- Floor of a spur-gear case that turns with a forklift's steered wheel. It joins the wheel's gear housing below to the case above.
- Datum: the steering axis and the floor's upper face.
- On the axis: a motor pinion's tip, reaching 11.5 mm down, in a needle bearing 19 mm outside and 12 mm wide.
- 76.5 mm from the axis: an upright shaft with a 36 mm hub. Its gear, 130.5 mm across, runs 4 mm above the floor.
- Housing below: M10 threads 40 mm to each side, 54 and 96 mm from the axis, with two 6 mm dowels between them. Its joint face is 112 mm wide and runs from 40 to 110 mm from the axis.
- Case above: 152 mm wide with round ends about both shafts; six M8 screws and two 6 mm dowels in lugs. The screws lie 73 mm to each side, 42 mm behind the axis and 118 mm toward the upright shaft, and 84 mm to each side, 38 mm toward it; the dowels lie 84 mm to each side, 20 mm toward it.
- The shafts' distance must hold within a few hundredths.
- Loads: 5 kN up through the wheel on the axis, 3.3 kN traction 238 mm below the housing's joint.
- Oil-tight. 300 a year.

Both joints are flat, so this is a plate: 19 mm S355, plasma cut to the case's outline with its lugs, then drilled and zinc plated.

The thickness follows from the needle bearing. Its seat is 12 mm deep with a 2 mm relief under it, which leaves 5 mm of closed bottom, so no oil gets out there. The holes for the housing's screws and dowels do let oil down to the lower joint, so that joint, like the upper one, is closed with flange sealant. The gear passes 4 mm above the floor, right over the housing's screws, so their heads sit in bores 10.5 mm deep, with 8.5 mm of plate left under them.

The wheel pushes up 40 mm outside the housing's edge. The far pair of screws holds 5 kN x 40 / 56 = 3.6 kN against it. Traction adds about 4 kN a screw, which M10 carries easily.

The bearing seat and all four dowel holes are cut in one set-up, since they fix the shafts' distance. That is done after plating: 0.008 mm of zinc would narrow them by 0.016 mm, and a 6 mm H7 hole has only 0.012 mm to give. The dowels to the housing slip in 6.03 mm holes; those to the case are pressed in here. A 40 mm hole passes the hub.

The model, in build123d:

```python
"""Case floor. The steering axis is x = y = 0; z = 0 is the underside, and the upper face is at z = 19.05."""

import math
from functools import cache
from build123d import *

T19 = 19.05
CLEAR = {3: 3.4, 4: 4.5, 5: 5.5, 6: 6.6, 8: 9, 10: 11, 12: 13.5, 16: 17.5}
B6204, B6305, NK12, B32007, B32005 = (20, 47, 14), (25, 62, 17), (12, 19, 12), (35, 62, 18), (25, 47, 15)  # bore, outside, width
NIP, LEAD_IN = 0.01, 0.5  # bearings sit on k5 journals and in N7 seats, which have a chamfer
SEAT_6204, SEAT_6305, SEAT_NK12, SEAT_32007, SEAT_32005 = (sizes[1] - NIP for sizes in (B6204, B6305, NK12, B32007, B32005))
PX = (1, 0, 0)
PY = (0, 1, 0)
UP = (0, 0, 1)
SIDES = (-1, 1)
ADD, CUT = Mode.ADD, Mode.SUBTRACT
SPUR_M, MOTOR_TEETH, SPUR_TEETH = 1.5, 17, 85
LAY_Y = SPUR_M * (MOTOR_TEETH + SPUR_TEETH) / 2
NECK_SCREWS, NECK_DOWELS = [(40 * i, LAY_Y - 1.5 + 21 * j) for i in SIDES for j in SIDES], [(40 * i, LAY_Y - 1.5) for i in SIDES]
CASE_R = 76
CASE_LUG_R = 11
CASE_SCREWS = [(x * i, y) for x, y in ((73, -42), (84, 38), (73, 118)) for i in SIDES]
CASE_DOWELS = [(84 * i, 20) for i in SIDES]
SHAFT_WAY = 40
TIP_RELIEF = (15, 14)
NECK_BORE = (17.5, 10.5)
DOWEL_D = 6
DOWEL_SLIP = DOWEL_D + 0.03


def at(point, way=UP, across=None):
    """A place whose z points along way and whose x points along across."""
    return Plane(point, x_dir=across or (PY if abs(way[0]) > 0.99 else PX), z_dir=way).location


def on(z, points):
    return [(*p, z) for p in points]


def boss(points, diameter, height, way=UP, mode=ADD):
    with Locations(*[at(p, way) for p in points]):
        Cylinder(diameter / 2, height, align=(Align.CENTER, Align.CENTER, Align.MIN), mode=mode)


def drill(points, diameter, depth, way=UP):
    """Holes whose mouths lie at the points and open toward way."""
    boss(points, diameter, depth, tuple(-v for v in way), CUT)


def pierce(points, diameter, thickness):
    """Holes through a plate that lies on z = 0."""
    drill(on(thickness, points), diameter, thickness)


def seat(point, diameter, depth, way=UP, lead=LEAD_IN, angle=45):
    """A bore with a lead-in."""
    drill([point], diameter, depth, way)
    with Locations(at(Vector(point) - Vector(way) * lead, way)):
        Cone(diameter / 2, diameter / 2 + lead * math.tan(math.radians(angle)), lead, align=(Align.CENTER, Align.CENTER, Align.MIN), mode=CUT)


def case_outline(z, radius):
    with BuildSketch(Plane.XY.offset(z)) as sketch:
        with Locations((0, LAY_Y / 2)):
            SlotCenterToCenter(LAY_Y, 2 * radius, rotation=90)
    return sketch.sketch


@cache
def make_case_floor():
    with BuildPart() as plate:
        with BuildSketch() as plan:
            add(case_outline(0, CASE_R))
            with Locations(*CASE_SCREWS, *CASE_DOWELS):
                Circle(CASE_LUG_R + 2)
        extrude(amount=T19)
        pierce([(0, LAY_Y)], SHAFT_WAY, T19)
        seat((0, 0, T19), SEAT_NK12, NK12[2])
        drill([(0, 0, T19)], *TIP_RELIEF)
        pierce(NECK_SCREWS, CLEAR[10], T19)
        drill(on(T19, NECK_SCREWS), *NECK_BORE)
        pierce(NECK_DOWELS, DOWEL_SLIP, T19)
        pierce(CASE_DOWELS, DOWEL_D, T19)
        pierce(CASE_SCREWS, 8, T19)
    return plate.part


result = make_case_floor()
```
